At the tip of a robot's swinging track, the belt turns round a wheel made as two equal halves, one on each side of a support arm. Design the half. Measure from the middle plane of the bearing.
- The bearing, 12 × 28 × 12, sits in the arm. Its inner ring is 17.1 mm across.
- The arm reaches 8.5 mm from the middle plane and leaves a 19.8 mm opening round the axle.
- Axle 12.01 mm. An end cap, 27 mm across, clamps each half toward the bearing, pressing at 28 mm.
- Belt 50 mm wide, round lugs of 4.5 mm radius at 20 mm pitch, cord 1.4 mm above the inner face; twelve pitches go round the wheel.
- A 2 mm guard disc lies on the outer side: bore 24.5, twelve 3.4 mm holes on a 62 mm circle.
- 330 N on the pair; in the worst case one half takes it all.
- We need 320 halves a year.

Two halves let the support arm stand in the middle of the belt, so each half needs a rim outside the arm and a boss that reaches in to the bearing. It is milled from acetal plate on both sides.

Twelve pitches make 240 mm, so the rim radius is 240 / 2π − 1.4 = 36.8 mm. The rim runs from 9.5 to 25.5 mm, at least 1 mm clear of the arm. The groove radius of 5.5 mm gives the lugs room.

The inner boss is 17 mm across: it presses only on the bearing's inner ring and passes the 19.8 mm opening. The outer boss stands 2.5 mm proud, 0.5 mm more than the guard disc, so the end cap clamps the wheel and not the disc.

The 12.05 mm bore slides over the axle. With all the load on one half the pressure is 330 / (12 × 21.5) = 1.3 MPa. The M3 threads for the disc lie between the grooves.

The model, in CadQuery:

```python
"""Tip wheel. One of the two halves that stand either side of the support arm."""

import cadquery as cq

TIP_R, TIP_TEETH = 36.8, 12
BELT_W = 50
GROOVE_R = 5.5
WHEEL_W = BELT_W + 1
RING_T = 2
TIP_PCD = 62
TIP_SCREWS = 12
SLIDER_BACK = 8
TIP_BEARING = (12, 28, 12)
PITCH = {2: 0.4, 2.5: 0.45, 3: 0.5, 4: 0.7, 5: 0.8, 6: 1, 8: 1.25, 10: 1.5, 12: 1.5, 16: 1.5}
SLIP = 0.05  # added to the nominal 12 mm, so that the bore slides over the axle


def at_z(z):
    return cq.Workplane("XY", origin=(0, 0, z))


def tapped(body, plane, size, depth):
    """Blind threads, drilled three pitches deeper."""
    spots = (TIP_PCD / 2, 180 / TIP_TEETH, 360, TIP_SCREWS)
    return (
        body.copyWorkplane(plane)
        .polarArray(*spots)
        .hole(size, depth)
        .polarArray(*spots)
        .hole(size - PITCH[size], depth + 3 * PITCH[size])
    )


def seat(body, d):
    """A fitted bore with its 0.5 mm lead-in."""
    return (
        body.faces("<Z")
        .workplane(origin=(0, 0, 0))
        .hole(d)
        .faces("<Z")
        .edges(cq.selectors.RadiusNthSelector(0))
        .chamfer(0.5)
    )


def toothed_rim(r, teeth, start, end):
    return (
        at_z(start)
        .circle(r)
        .extrude(end - start)
        .polarArray(r, 0, 360, teeth)
        .circle(GROOVE_R)
        .cutBlind(end - start)
    )


face = WHEEL_W / 2
wheel = (
    toothed_rim(TIP_R, TIP_TEETH, SLIDER_BACK + 1.5, face)
    .union(at_z(TIP_BEARING[2] / 2).circle(8.5).extrude(5))
    .union(at_z(face).circle(12).extrude(RING_T + 0.5))
)
wheel = seat(wheel, TIP_BEARING[0] + SLIP)
wheel = tapped(wheel, at_z(face), 3, 7)

result = wheel
```
